Six battery sockets have to stand in the shallow bay of a drone and look up through its deck. Please design what carries them. 500 a year.

Heights are from the bay's floor, x from the centreline, y toward the rear. The sockets sit in one row at y = 156, 41 mm apart, centred. Each has a 23 × 12 mm body that points up and a 39 × 14 × 4 mm flange with M3 threads 16 mm either side. The flange's upper face belongs at 52.3 mm. Leads leave downward and run forward to a circuit board.

The deck's underside is at 56 mm. The floor has three 3.4 mm holes at y = 166, x = -80, 0 and 80, reached from below only. The rear wall's inner face is at y = 183, with rivet tails standing 2.4 mm proud; its ends leave ±127 mm free. Crews push and pull each plug with about 60 N.

Plug forces and a flat row of holes call for a folded sheet bracket: 1.52 mm 5052-H32, laser cut, with two bends of 2 mm inside radius.

In side view it is a C, open to the front, so the leads run straight out to the board. The foot points forward under the top, and a plug's push lands only 4 mm ahead of its toe. The web stands at y = 177, which clears the rivet tails by nearly 3 mm.

The bracket is 53.8 mm high. That puts the underside of its top on the sockets' flanges and leaves 2.2 mm under the deck for low button heads. The top widens to 248 mm for the outer flanges, while web and foot stay at 196 mm. Six windows give the socket bodies 0.25 mm all round. The foot has three 4.2 mm holes for clinch nuts, since nobody can hold a nut in there. Three 44 × 28 mm windows lighten the web.

CAD program (CadQuery, mm):

```python
"""Socket bridge."""

import cadquery as cq

CLEAR = {3: 3.4, 4: 4.5, 5: 5.5}
CLINCH_HOLE = 4.2  # for M3 clinch nuts and standoffs
SIDES = (1, -1)

BAY = 56  # between the two plates of the body
INLET_Y = 156
INLET_PITCH = 41
INLET = (23, 12, 14)
INLET_SCREW = 16
INLETS = [((k - 2.5) * INLET_PITCH, INLET_Y) for k in range(6)]
INLET_SCREWS = [(x + s * INLET_SCREW, y) for x, y in INLETS for s in SIDES]
BRIDGE_T, BRIDGE_BEND_R, BRIDGE_H, BRIDGE_W, BRIDGE_WEB, BRIDGE_TOE = 1.52, 2, BAY - 2.2, 196, 177, 160
BRIDGE_TOP, BRIDGE_TOP_R = [(BRIDGE_W / 2, 172), (124, 166), (124, 144)], 3
BRIDGE_SCREWS, BRIDGE_WINDOWS, BRIDGE_WINDOW = [(x, 166) for x in (-80, 0, 80)], (-56, 0, 56), (44, 28, 8)

front, half = BRIDGE_TOP[-1][1], BRIDGE_W / 2
back = BRIDGE_WEB + BRIDGE_T / 2
inner, outer = BRIDGE_BEND_R, BRIDGE_BEND_R + BRIDGE_T
play = 0.25

# The bent sheet: toe, web and top
bent = (
    cq.Workplane("YZ")
    .moveTo(BRIDGE_TOE, 0)
    .lineTo(back - outer, 0)
    .tangentArcPoint((outer, outer))
    .lineTo(back, BRIDGE_H - outer)
    .tangentArcPoint((-outer, outer))
    .lineTo(front, BRIDGE_H)
    .lineTo(front, BRIDGE_H - BRIDGE_T)
    .lineTo(back - outer, BRIDGE_H - BRIDGE_T)
    .tangentArcPoint((inner, -inner))
    .lineTo(back - BRIDGE_T, outer)
    .tangentArcPoint((-inner, -inner))
    .lineTo(BRIDGE_TOE, BRIDGE_T)
    .close()
    .extrude(half, both=True)
)

# The wider top plate
top_plane = cq.Workplane("XY", origin=(0, 0, BRIDGE_H - BRIDGE_T))
top = (
    top_plane
    .polyline(BRIDGE_TOP + [(-x, y) for x, y in reversed(BRIDGE_TOP)])
    .close()
    .extrude(BRIDGE_T)
    .edges("|Z and (>X or <X)")
    .fillet(BRIDGE_TOP_R)
)

inlet_windows = (
    top_plane
    .pushPoints(INLETS)
    .rect(INLET[0] + 2 * play, INLET[1] + 2 * play)
    .extrude(BRIDGE_T)
    .edges("|Z")
    .fillet(1 + play)
)
web_windows = (
    cq.Workplane("XZ", origin=(0, BRIDGE_WEB + BRIDGE_T, BRIDGE_H / 2))
    .pushPoints([(x, 0) for x in BRIDGE_WINDOWS])
    .rect(*BRIDGE_WINDOW[:2])
    .extrude(2 * BRIDGE_T)
    .edges("|Y")
    .fillet(BRIDGE_WINDOW[2])
)
inlet_holes = top_plane.pushPoints(INLET_SCREWS).circle(CLEAR[3] / 2).extrude(BRIDGE_T)
clinch_holes = cq.Workplane("XY").pushPoints(BRIDGE_SCREWS).circle(CLINCH_HOLE / 2).extrude(BRIDGE_T)

result = (
    bent.union(top)
    .cut(inlet_windows)
    .cut(web_windows)
    .cut(inlet_holes)
    .cut(clinch_holes)
)
```
